At the end of a MIG torch, one small part joins the curved neck to the contact tip and lets the shielding gas out.
- Neck: copper tube, 16 mm outside, with an M10 × 1 thread 12 mm deep.
- Contact tip: M6 stub, 7 mm long.
- Gas nozzle: slips on from the front over a 19 mm seat, must stop at a fixed depth and is gripped by a 16.5 × 1.5 O-ring. Gas has to come out inside the nozzle, ahead of that ring.
- A wire liner, 4 mm outside, passes through to the tip's stub. The gas flows along it.
- Current: 315 A at 60% duty.
- Heat and spatter; operators change tips daily and nozzles often.
- 400 a year for new torches, plus spares.

Current, fine threads and frequent changes point to brass. C360 cuts cleanly, and every feature but the gas holes and two spanner flats lies round one axis, so the part is turned from bar.

At the rear a 9 mm stub carries the M10 × 1 thread. Its relief groove is the narrowest place for the current: 8.4 mm outside and 5 inside, or 36 mm². That makes 9 A/mm² over 2 mm of length, next to the heavy copper neck.

A 21 mm collar stops the nozzle. In front of it lies the 19 mm seat, with a groove that lets the O-ring stand 0.3 mm proud to grip. Seat and collar are bare brass at welding voltage, and nothing on this part insulates the nozzle: a plain metal one would be live, and would arc wherever it touched the work. So the nozzle's maker is asked for a built-in insulating bush that keeps the metal off both: a slip fit on the 19 mm seat, over all of its 13 mm, with a rear end that stands at least 2 mm out of the metal and meets the collar. Fit only such nozzles.

Ahead of the seat the body narrows to 15 mm. Four 3 mm holes let the gas out there, 28 mm² in all. The gap round the liner in the 5 mm bore is only 7 mm², so the holes never throttle the gas.

The M6 thread is 9 mm deep, so the 7 mm stub seats on its shoulder.

Round all over, the holder would have nothing for a spanner, either to tighten it in the neck or to hold it while a stuck tip is unscrewed. A loose thread here would overheat at 315 A. So the front 8 mm of the 15 mm body has two flats, 12 mm across; they end 1.5 mm ahead of the gas holes and leave 3 mm of wall round the M6 thread. Each is 9 mm wide. At 13 mm across they would be 7.5 mm wide, and would run out to nothing in the front chamfer.

The model, in CadQuery:

```python
"""Tip holder. M10 x 1 into the neck and M6 for the contact tip; the nozzle slips on up to the collar, and the four gas holes lie ahead of its seat."""

import cadquery as cq

HOLDER_D = 19
HOLDER_LENGTH = 30
HOLDER_STUB = (10, 9)
TIP_STUB = 7
DIFFUSER_R, GAS_Z = 7.5, 19
FLATS = (12, 8)  # for a spanner: size across, and length from the front
TIP_HOLDER = [(2.5, -HOLDER_STUB[1]), (HOLDER_STUB[0] / 2 - 0.6, -HOLDER_STUB[1]), (HOLDER_STUB[0] / 2, 0.6 - HOLDER_STUB[1]), (HOLDER_STUB[0] / 2, 0), (HOLDER_D / 2 + 1, 0), (HOLDER_D / 2 + 1, 3),
              (HOLDER_D / 2, 3), (HOLDER_D / 2, 16), (DIFFUSER_R, 17), (DIFFUSER_R, HOLDER_LENGTH - 1), (DIFFUSER_R - 1, HOLDER_LENGTH), (2.5, HOLDER_LENGTH)]
HOLDER_GROOVES = [(4.2, -2, 0), (8.3, 12, 14)]  # the thread's relief, and the groove of the ring that grips the nozzle
TIP_THREAD = (6, TIP_STUB + 2)  # diameter and depth
GAS_HOLE_D = 3

part = cq.Workplane("XZ").polyline(TIP_HOLDER).close().revolve(360, (0, 0, 0), (0, 1, 0))

for r, start, end in HOLDER_GROOVES:
    part = part.cut(cq.Workplane("XY", origin=(0, 0, start)).circle(r + 3).circle(r).extrude(end - start))

part = part.cut(cq.Workplane("XY", origin=(0, 0, HOLDER_LENGTH)).circle(TIP_THREAD[0] / 2).extrude(-TIP_THREAD[1]))

# Each pair of opposite gas holes is one cross hole through the bore
for plane in ("XZ", "YZ"):
    part = part.cut(cq.Workplane(plane, origin=(0, 0, GAS_Z)).circle(GAS_HOLE_D / 2).extrude(DIFFUSER_R, both=True))

part = part.cut(
    cq.Workplane("XY", origin=(0, 0, HOLDER_LENGTH))
    .pushPoints([(FLATS[0], 0), (-FLATS[0], 0)])
    .box(FLATS[0], HOLDER_D, 2 * FLATS[1])
)

result = part
```
